The flat nozzle of our rubber extruder must be turned to any angle and then held tight. Please design the nut that does this, for 1,200 extruders a year with one nut each.

Zero is the end face of the outlet nipple. Behind it the nipple has an M22 × 1.5 thread as far as 9.5 mm, then a 19.8 mm relief groove up to a hexagon at 12 mm. The nozzle's collar, 19 mm across and 4 mm thick, lies on the end face. Ahead of the collar the nozzle is a 14 mm tube, round as far as 19 mm; its tip is pressed flat to a width of 18.3 mm only when the nut is already on it.

Rubber arrives at 100 bar and 120 °C. Count on it creeping under the whole collar. The operator loosens and tightens the nut with a spanner, often with rubber on his gloves.

The nut has to pull a 19 mm collar against the nipple and let go with a spanner. It starts as 27 mm hexagon bar in free-cutting steel, so the flats need no milling. It is bored, threaded, chamfered and nickel plated.

Its 19 mm of length are 11 over the nipple, 4 for the collar and 4 for the floor that pulls on it. It ends 1 mm short of the nipple's hexagon, so the collar is tight before the nut can touch there.

The floor's hole is 14.3 mm, which turns freely on the 14 mm tube. The flattened tip can't pass it, so nut and nozzle stay together.

The thread runs 12 mm, then a relief of 22.4 mm gives the threading tool room to run out. There the wall is thinnest, 2.3 mm at the flats. With rubber under the whole collar the pull is 10 MPa × 284 mm² = 2.8 kN. Over 237 mm² that is 12 MPa.

The model, in CadQuery:

```python
"""Union nut. x = 0 is its open end, 11 mm behind the nipple's end face; +x points to the nozzle's tip."""

from math import sqrt
import cadquery as cq

UNION_D = 22
NUT_AF, NUT_L, NUT_WALL = 27, 19, 4
TUBE_D = 14

flat, corner, depth = NUT_AF / 2, NUT_AF / sqrt(3), NUT_L - NUT_WALL

hexagon = cq.Workplane("YZ").polygon(6, 2 * corner).extrude(NUT_L)

nut = (
    cq.Workplane("XY")
    .polyline([
        (0, UNION_D / 2),
        (depth - 3, UNION_D / 2),
        (depth - 3, UNION_D / 2 + 0.2),
        (depth, UNION_D / 2 + 0.2),
        (depth, TUBE_D / 2 + 0.15),
        (NUT_L, TUBE_D / 2 + 0.15),
        (NUT_L, flat - 1),
        (NUT_L - 2.4, corner + 0.1),
        (1.4, corner + 0.1),
        (0, flat - 0.2),
    ])
    .close()
    .revolve(360, (0, 0, 0), (1, 0, 0))
    .intersect(hexagon)
)

result = nut
```
